- Front half of a robot gripper's body; carries the fingers' fixed pivots and the gearing. Datum: body axis, z up from the wrist face, x the opening direction, joint with the rear half at y = 0.
- Rear half: two M3 screws, x ±32.3, z 42.
- Crank shafts: 8 mm dowels, 20 long, x ±30.6, z 57.9; 1.3 kN at this end. Cranks 11 mm over flanges, hub radius 8.5; sectors 9 wide, radius 24, swinging 47.3° between stops.
- Link roots: 6 mm bushes, x ±12.7, z 64.4, inside 1 mm wire springs of 10.1 mean diameter. Link forks span 25.1 mm over both halves.
- On the axis: an 18.2 mm worm below 17 mm bearings, z 73–85; gear bridge, 20 mm pilot, face z 37.3, M3 at ±27, −6; palm, z 89, M2.5 at ±11.4, −6.4.
- Motor: 43 mm, y −3.5, z 6.3–22.3.
- Cover: z 3, M3 at ±21.0, −23.3. Wrist bolts: M5 at ±26.8, −17.1.
- Light pipe: 3.4 mm, z 7.1.
- Base 75 mm across; IP40; 800 a year.

The pivots all run square to the joint and the sector room opens onto it, so I mill this half from 6061-T6 and anodise it black.

- **Shafts:** pressed into 7.98 mm holes, 4.55 mm deep. Less the chamfers and end gap, 3.35 mm carries: 1,300 / (8 × 3.35) = 49 MPa. They also locate the rear half.
- **Bearing seat:** the joint cuts it in two, so it is bored with both halves screwed together.
- **Base:** a 34.5 mm radius room inside 37.5 mm leaves a 3 mm wall. Pillars in the room carry the cover and wrist screws.
- **Head:** 12 mm thick here, 24 mm over both halves, which leaves the link forks room for bush flanges and play.
- **Sector room:** a nose in its roof and a ramp in its floor are the travel stops. A lip passes each crank's hub with 0.6 mm, against the 1 mm wire of IP40.
- **Spring grooves:** 1.6 mm wide round the root bushes. They leave a 1.35 mm wall round each bush, and the slots for the springs' legs leave a floor of only 0.5 mm.

Two M3 accessory holes open in the shoulder.

The part in CadQuery (millimetres):

```python
"""Front housing."""

import math
import cadquery as cq


def polar(length, angle):
    return cq.Vector(length * math.cos(math.radians(angle)), length * math.sin(math.radians(angle)))


PIVOT_A = cq.Vector(30.6, 57.9)  # crank axis
PIVOT_E = cq.Vector(12.7, 64.4)  # root of the inner link
SPREAD = 41.5  # lean of the inner link when open
CLOSE = 44.3  # crank travel until the pads meet
OVERRUN = 1.5  # past each end of that travel to a stop in the housing; the drive finds its zero on the open one
PITCH = {2: 0.4, 2.5: 0.45, 3: 0.5, 5: 0.8}
CLEAR = {2: 2.2, 2.5: 2.9, 3: 3.4, 5: 5.3}
LEAD_IN = 0.3
SEAT = 0.02  # interference of gears, dowels and tip pins, and the play of a pin in a piece that comes off
RING_SLIP = 0.006
END_PLAY = 0.05
BUSH_T = 1
ROOT_BUSH_OD = 6
SHAFT_D, SHAFT_L = 8, 20  # crank shaft
BASE_R, BASE_Z = 37.5, 3
SHOULDER_Z, SHOULDER_COVE = 39.3, 6.5
HEAD_HALF, HEAD_TOP, HEAD_ROUND = 12, 92.7, 6
SEAM = 0.25  # chamfer on each half where they meet
NECK = (49.5, 42, -12)  # centre and radius of the hollow between base and head
HIP_R = 12.2  # round the crank axis
CROWN_X, CROWN_R = 13, 12
MOUNT_AT = polar(63.5 / 2, 32.5)  # four M5 x 35 to the wrist coupling
SCALLOP_D, SCALLOP_Z = 9.5, 27
ACCESSORY_AT, ACCESSORY_DEPTH = (6, -28.6), 6
LAMP_Z = 7.1
LAMP_D = 3.5
TIE_AT = (32.3, 42)
TIE_THREAD_DEPTH, PALM_THREAD_DEPTH, COVER_THREAD_DEPTH, BRIDGE_THREAD_DEPTH = 8, 5.5, 6.5, 6
BAY_R, BAY_TOP, BAY_CORNER, PILLAR_R = 34.5, 22, 5.2, 4.2  # room for motor and board
COVER_SCREW_AT = polar(31.4, 48)
GEAR_ROOM_TOP, GEAR_ROOM_ARM, GEAR_ROOM_HALF = 37.3, (32.5, 10.9), 16
GEAR_ROOM_FRONT, GEAR_ROOM_REAR = 23, 29.6
PILOT_D, PILOT_TOP = 20, 42  # seat of the gear bridge
SLOT_Z0, SLOT_Z1 = 48.4, 80  # where the crank leaves the head
SLOT_BACK, SLOT_LOW_X, SLOT_COVE_Z = 25.5, 33.8, 72.2  # its back wall, and the centres of its two lower corners
SECTOR_ROOM_HALF, SECTOR_ROOM_LEDGE, SECTOR_ROOM_R, FLANGE_ROOM_D = 4.8, (7.6, 74.1), 3.2, 15.4
SHROUD_AT, SHROUD_R = PIVOT_A + polar(10.1, 96), 1  # a lip over the crank's hub: with the floor under it, no gap to the gears is over 0.7
STOP_FACE, STOP_COVE = (13.6, 24, 26), 5.2  # the stops' faces from the crank axis: start, end of the open one and of the closed one
WORM_ROOM_D, WORM_ROOM_TOP = 18.7, 68
THRUST_D = 17
THRUST_Z = 73
THRUST_RIB_D = 14
THRUST_SEAT_D = THRUST_D + 2 * RING_SLIP
SPRING_GROOVE, SPRING_GROOVE_DEPTH, SPRING_SLOT = (4.35, 5.95), 4.8, (2.3, 1.5, 1.9)
PALM_L = 30.6
PALM_Z = 89
PALM_SEAT = PALM_L + 0.2
PALM_SCREW_AT = (11.4, 6.4)
BRIDGE_SCREW_AT = (27, 6)
SECTOR_TEETH = 45
SECTOR_STEP = 360 / SECTOR_TEETH
SECTOR_SKEW = SECTOR_STEP / 4  # turned over, the same sector meets the worm's far side half a lead higher
SECTOR_GAPS = [SECTOR_SKEW + k * SECTOR_STEP for k in range(-4, 5)]
SECTOR_END = SECTOR_GAPS[-1]  # both end faces are stops
SECTOR_ANGLE = 180 - CLOSE / 2
CRANK_T = 9
SLOT_HALF = CRANK_T / 2 + BUSH_T + END_PLAY
SHAFT_DEPTH = SHAFT_L / 2 + 0.1 - SLOT_HALF
COIL_R = 5.05
LEG_R = 1.1
LEG_SWEEP = math.degrees(math.atan(LEG_R / COIL_R))
COIL_START = -90 + LEG_SWEEP  # from the inner link's axis; the upper leg stands at its back edge


def belt(wheels, plane="XY"):
    """An outline that runs anticlockwise on tangents round circles (x, y, r); r < 0 is a hollow, 0 a sharp corner."""
    runs = []
    for (x0, y0, r0), (x1, y1, r1) in zip(wheels, wheels[1:] + wheels[:1]):
        way = math.atan2(y1 - y0, x1 - x0) - math.asin((r1 - r0) / math.hypot(x1 - x0, y1 - y0))
        out = cq.Vector(math.sin(way), -math.cos(way))
        runs.append((cq.Vector(x0, y0) + out * r0, cq.Vector(x1, y1) + out * r1, r1))
    outline = cq.Workplane(plane).moveTo(runs[0][0].x, runs[0][0].y)
    for (_, end, r), (onward, _, _) in zip(runs, runs[1:] + runs[:1]):
        outline = outline.lineTo(end.x, end.y)
        if r:
            outline = outline.tangentArcPoint(onward, relative=False)
    return outline.close()


def wheel(at, r):
    return (at.x, at.y, r)


def both_sides(corners):
    """The right half of an outline, bottom to top, with its mirror image."""
    return corners + [(-x, y, r) for x, y, r in corners[::-1]]


def four(x, y):
    return [(x, y), (-x, y), (-x, -y), (x, -y)]


def tapped_hole(places, size, depth):
    """A blind thread down from each place, with its deeper pilot hole."""
    thread = places.circle(size / 2).extrude(-depth)
    return thread.union(places.circle((size - PITCH[size]) / 2).extrude(-depth - 2 * PITCH[size]))


def dowel_hole(places, d, depth):
    """A blind reamed hole down from each place, drilled a little deeper."""
    reamed = places.circle(d / 2).extrude(-depth)
    return reamed.union(places.circle(d / 2 - 0.1).extrude(-depth - 0.6))


def lead_in(places, d):
    """A chamfer in the mouth of the hole below each place."""
    cone = cq.Solid.makeCone(d / 2, d / 2 + LEAD_IN, LEAD_IN, cq.Vector(0, 0, -LEAD_IN))
    return places.eachpoint(lambda loc: cone.moved(loc), True)


SKIN_PROFILE = [(0, BASE_Z, 0), (BASE_R, BASE_Z, 0), NECK, wheel(PIVOT_A, HIP_R), (CROWN_X, HEAD_TOP - CROWN_R, CROWN_R), (0, HEAD_TOP, 0)]


def skin():
    """Both halves as one solid: a turned form with two flats, its edges rounded."""

    def is_rounded(e):
        at = e.positionAt(0.5)
        on_head = abs(at.y) > HEAD_HALF - 0.1 and at.z > SHOULDER_Z - 0.1
        return on_head and (abs(at.x) > 0.1 or e.geomType() != "LINE" or at.z > PIVOT_A.y)

    body = belt(SKIN_PROFILE, "XZ").revolve(360, (0, 0, 0), (0, 1, 0))
    flat = cq.Workplane().box(100, 40, 80).edges("|X").fillet(SHOULDER_COVE)
    for s in (1, -1):
        body = body.cut(flat.translate((0, s * (HEAD_HALF + 20), SHOULDER_Z + 40)))
    return body.edges().filter(is_rounded).fillet(HEAD_ROUND)


def bay():
    """The round room in the base, with a pillar for each pair of screws."""
    pillars = [
        cq.Face.makeFromWires(belt([(*bolt, PILLAR_R), (*screw, PILLAR_R)]).val())
        for bolt, screw in zip(four(MOUNT_AT.x, MOUNT_AT.y), four(COVER_SCREW_AT.x, COVER_SCREW_AT.y))
    ]
    disc = cq.Face.makeFromWires(cq.Workplane().circle(BAY_R).val())
    outline = disc.cut(*pillars).Faces()[0]
    corners = [v for v in outline.Vertices() if abs(math.hypot(v.X, v.Y) - BAY_R) < 0.01 and abs(v.Y) > 1]
    return cq.Workplane(obj=outline.fillet2D(BAY_CORNER, corners)).extrude(BAY_TOP)


def gear_room():
    (x, y), half = GEAR_ROOM_ARM, GEAR_ROOM_HALF
    arms = cq.Workplane().rect(2 * x, 2 * y).extrude(GEAR_ROOM_TOP).edges("|Z").fillet(BAY_CORNER)
    middle = (
        cq.Workplane()
        .center(0, (GEAR_ROOM_REAR - GEAR_ROOM_FRONT) / 2)
        .rect(2 * half, GEAR_ROOM_FRONT + GEAR_ROOM_REAR)
        .extrude(GEAR_ROOM_TOP)
        .edges("|Z")
        .fillet(BAY_CORNER)
    )
    inner_corners = cq.selectors.BoxSelector((-half - 1, -y - 1, 0), (half + 1, y + 1, GEAR_ROOM_TOP))
    return arms.union(middle).edges("|Z").edges(inner_corners).fillet(3)


def slot_outline():
    """The wider mouth, outside the shroud, through which the right crank leaves the head."""
    r = SECTOR_ROOM_R
    return belt([(SLOT_LOW_X, SLOT_Z0 + r, r), (50, SLOT_Z0, 0), (50, SLOT_Z1, 0), (SLOT_BACK + r, SLOT_Z1 - r, r), (SLOT_BACK + r, SLOT_COVE_Z, r), wheel(SHROUD_AT, -SHROUD_R)], "XZ")


def sector_room_outline():
    """The room for both cranks and sectors. A ramp in its floor is the closed stop, and a nose in its roof the open one."""
    opened, shut, (start, high, low) = SECTOR_ANGLE - SECTOR_END - OVERRUN, SECTOR_ANGLE + SECTOR_END + CLOSE + OVERRUN, STOP_FACE

    def on_face(angle, at, aside, r):
        return wheel(PIVOT_A + polar(at, angle) + polar(aside, angle + 90), r)

    return belt(both_sides([on_face(shut, low, 0, 0), on_face(shut, start, STOP_COVE, -STOP_COVE), (50, SLOT_Z0, 0), (50, SLOT_Z1, 0), (SHROUD_AT.x + 2 * SHROUD_R, SLOT_Z1, 0), wheel(SHROUD_AT, -SHROUD_R),
                            on_face(opened, start, -SHROUD_R, -SHROUD_R), on_face(opened, high, SECTOR_ROOM_R, SECTOR_ROOM_R), (*SECTOR_ROOM_LEDGE, -SECTOR_ROOM_R)]), "XZ")


ROOTS = [(s * PIVOT_E.x, PIVOT_E.y) for s in (1, -1)]
CRANK_AXES = [(s * PIVOT_A.x, PIVOT_A.y) for s in (1, -1)]

outside = cq.Workplane("XZ", origin=(0, -HEAD_HALF, 0))
seam = cq.Workplane(cq.Plane((0, 0, 0), (-1, 0, 0), (0, 1, 0)))
inside = cq.Workplane(cq.Plane((0, -SLOT_HALF, 0), (-1, 0, 0), (0, 1, 0)))
underside = cq.Workplane(cq.Plane((0, 0, BASE_Z), (1, 0, 0), (0, 0, -1)))
gear_room_roof = cq.Workplane(cq.Plane((0, 0, GEAR_ROOM_TOP), (1, 0, 0), (0, 0, -1)))
palm = cq.Workplane("XY", origin=(0, 0, PALM_Z))

housing = skin().cut(cq.Workplane("XZ").rect(200, 200).extrude(-100))
housing = housing.faces(">Y").edges("not <Z").chamfer(SEAM)

# Rooms for the motor, the gears, the sectors and the worm
housing = (
    housing.cut(bay())
    .cut(gear_room())
    .cut(cq.Workplane().circle(PILOT_D / 2).extrude(PILOT_TOP))
    .cut(cq.Workplane().circle(WORM_ROOM_D / 2).extrude(WORM_ROOM_TOP))
    .cut(sector_room_outline().extrude(SECTOR_ROOM_HALF, both=True))
    .cut(slot_outline().extrude(SLOT_HALF, both=True).mirror("YZ", union=True))
    .cut(cq.Workplane("XZ").pushPoints(CRANK_AXES).circle(FLANGE_ROOM_D / 2).extrude(SLOT_HALF, both=True))
)

# Seat of the thrust bearings, open to the palm
housing = (
    housing.cut(palm.circle(THRUST_RIB_D / 2).extrude(WORM_ROOM_TOP - PALM_Z))
    .cut(palm.circle(THRUST_SEAT_D / 2).extrude(THRUST_Z - PALM_Z))
    .cut(lead_in(palm, THRUST_SEAT_D))
)

# Pivots: the crank shafts are tight in the front half and slide into the rear one
cranks = inside.pushPoints(CRANK_AXES)
roots = outside.pushPoints(ROOTS)
housing = (
    housing.cut(dowel_hole(cranks, SHAFT_D - SEAT, SHAFT_DEPTH))
    .cut(lead_in(cranks, SHAFT_D - SEAT))
    .cut(roots.circle(ROOT_BUSH_OD / 2).extrude(SECTOR_ROOM_HALF - HEAD_HALF))
    .cut(lead_in(roots, ROOT_BUSH_OD))
    .cut(roots.circle(SPRING_GROOVE[1]).circle(SPRING_GROOVE[0]).extrude(-SPRING_GROOVE_DEPTH))
)

# The slots that take the springs' lower legs
leg_angle = 90 - SPREAD + COIL_START + LEG_SWEEP
leg_at = PIVOT_E + polar(sum(SPRING_GROOVE) / 2, leg_angle)
housing = housing.cut(
    outside.pushPoints([(leg_at.x, leg_at.y)])
    .slot2D(SPRING_SLOT[0], SPRING_SLOT[1], leg_angle + 90)
    .extrude(-SPRING_GROOVE_DEPTH - SPRING_SLOT[2])
    .mirror("YZ", union=True)
)

# Palm seat
housing = housing.cut(palm.rect(PALM_SEAT, 3 * HEAD_HALF).extrude(10))
housing = housing.cut(tapped_hole(palm.pushPoints(four(*PALM_SCREW_AT)), 2.5, PALM_THREAD_DEPTH))

# Bolt holes to the coupling, under their scallops
bolts = four(MOUNT_AT.x, MOUNT_AT.y)
housing = housing.cut(cq.Workplane().pushPoints(bolts).circle(CLEAR[5] / 2).extrude(SCALLOP_Z))
housing = housing.cut(cq.Workplane(origin=(0, 0, SCALLOP_Z)).pushPoints(bolts).circle(SCALLOP_D / 2).extrude(30))

# Threads for the cover and the gear bridge
housing = housing.cut(tapped_hole(underside.pushPoints(four(COVER_SCREW_AT.x, COVER_SCREW_AT.y)), 3, COVER_THREAD_DEPTH))
housing = housing.cut(tapped_hole(gear_room_roof.pushPoints(four(*BRIDGE_SCREW_AT)), 3, BRIDGE_THREAD_DEPTH))

# Threads for the ties and the accessory, and the hole for the lamp
ties = seam.pushPoints([(s * TIE_AT[0], TIE_AT[1]) for s in (1, -1)])
accessory = cq.Workplane(origin=(0, 0, SHOULDER_Z)).pushPoints([(s * ACCESSORY_AT[0], ACCESSORY_AT[1]) for s in (1, -1)])
housing = (
    housing.cut(tapped_hole(ties, 3, TIE_THREAD_DEPTH))
    .cut(tapped_hole(accessory, 3, ACCESSORY_DEPTH))
    .cut(cq.Workplane("XZ", origin=(0, -BASE_R, LAMP_Z)).circle(LAMP_D / 2).extrude(-5))
)

result = housing
```
